We need a carrier that lets a fitter pull a mobile robot's battery out forwards by hand. The battery is 230 long, 180 wide and 135 high, and weighs 9 kg. Measure from its middle, x forwards, with z = 0 on the robot's flat steel floor, on which the carrier slides.

- A strap 44 wide runs over the battery lengthways. Its feet lie on your part and have M4 threads at x = ±129, y = ±11.
- The floor has M4 threads at x = 134, y = ±65, to be reached from above.
- A fixed connector fills x = -153 to -121, y = -90 to -24. The battery plugs onto it as it slides home.

The hardest stop is 4.6 m/s2. The bay is dry. We build 60 a year.

The load is small: 9 kg x 4.6 m/s2 = 41 N in the hardest stop. One piece of 3 mm aluminium sheet, laser-cut and folded once, is stiff enough and needs no tool of its own.

The floor is as wide as the battery. Behind x = -115 it narrows to a tail 44 wide, which carries the strap's rear foot and passes the connector with 2 mm to spare. The four strap holes are countersunk from below, so that no screw head drags on the robot's floor.

In front the sheet turns up 44 mm. A slot of 90 x 20 in this lip takes the fingers for pulling. The two 4.5 mm holes for the floor screws lie between battery and lip, where a driver reaches them from above.

CAD program (CadQuery, mm):

```python
"""Battery tray."""

import cadquery as cq

CLEAR = {3: 3.4, 4: 4.5, 5: 5.5, 6: 6.6, 8: 9, 10: 11}  # clearance holes
SUNK, SUNK_UNDER = 2.24, 0.1  # head of a countersunk screw over its thread, ISO 10642; how far it seats under the face


def mirrored(x, y):
    return [(x, y), (x, -y), (-x, y), (-x, -y)]


def both(x, y):
    return [(x, y), (x, -y)]


BRACKET_BEND = 4
BATTERY = (230, 180, 135)
STRAP_W = 44
STRAP_HOLE = 129
TRAY_T, TRAY_REAR, TRAY_FRONT, TRAY_LIP, TRAY_GRIP = 3, -140, 154, 44, (90, 20, 26)  # grip: wide, high, its height
STRAP_BOLTS, TRAY_BOLTS = mirrored(STRAP_HOLE, 11), both(134, 65)

(length, width, _), (grip_w, grip_h, grip_z) = BATTERY, TRAY_GRIP

tray = (
    cq.Workplane("XZ")
    .polyline([
        (TRAY_REAR, 0),
        (TRAY_FRONT, 0),
        (TRAY_FRONT, TRAY_LIP),
        (TRAY_FRONT - TRAY_T, TRAY_LIP),
        (TRAY_FRONT - TRAY_T, TRAY_T),
        (TRAY_REAR, TRAY_T),
    ])
    .close()
    .extrude(width / 2, both=True)
)
# the bend, inside and outside
tray = tray.edges(cq.selectors.NearestToPointSelector((TRAY_FRONT - TRAY_T, 0, TRAY_T))).fillet(BRACKET_BEND)
tray = tray.edges(cq.selectors.NearestToPointSelector((TRAY_FRONT, 0, 0))).fillet(BRACKET_BEND + TRAY_T)

# its tail passes the plug
beside_tail = (
    cq.Workplane("XY")
    .pushPoints(both(-length / 2 - width / 2, STRAP_W / 2 + width / 2))
    .rect(width, width)
    .extrude(TRAY_T)
    .edges("|Z")
    .fillet(4)
)
grip = cq.Workplane("YZ", origin=(TRAY_FRONT, 0, grip_z)).slot2D(grip_w, grip_h).extrude(-TRAY_T)

result = (
    tray.cut(beside_tail)
    .cut(grip)
    .faces("<Z")
    .workplane(origin=(0, 0, 0))
    .pushPoints(STRAP_BOLTS)  # countersunk from below
    .cskHole(CLEAR[4], 2 * (SUNK * 2 + SUNK_UNDER), 90)
    .pushPoints(TRAY_BOLTS)
    .hole(CLEAR[4])
)
```
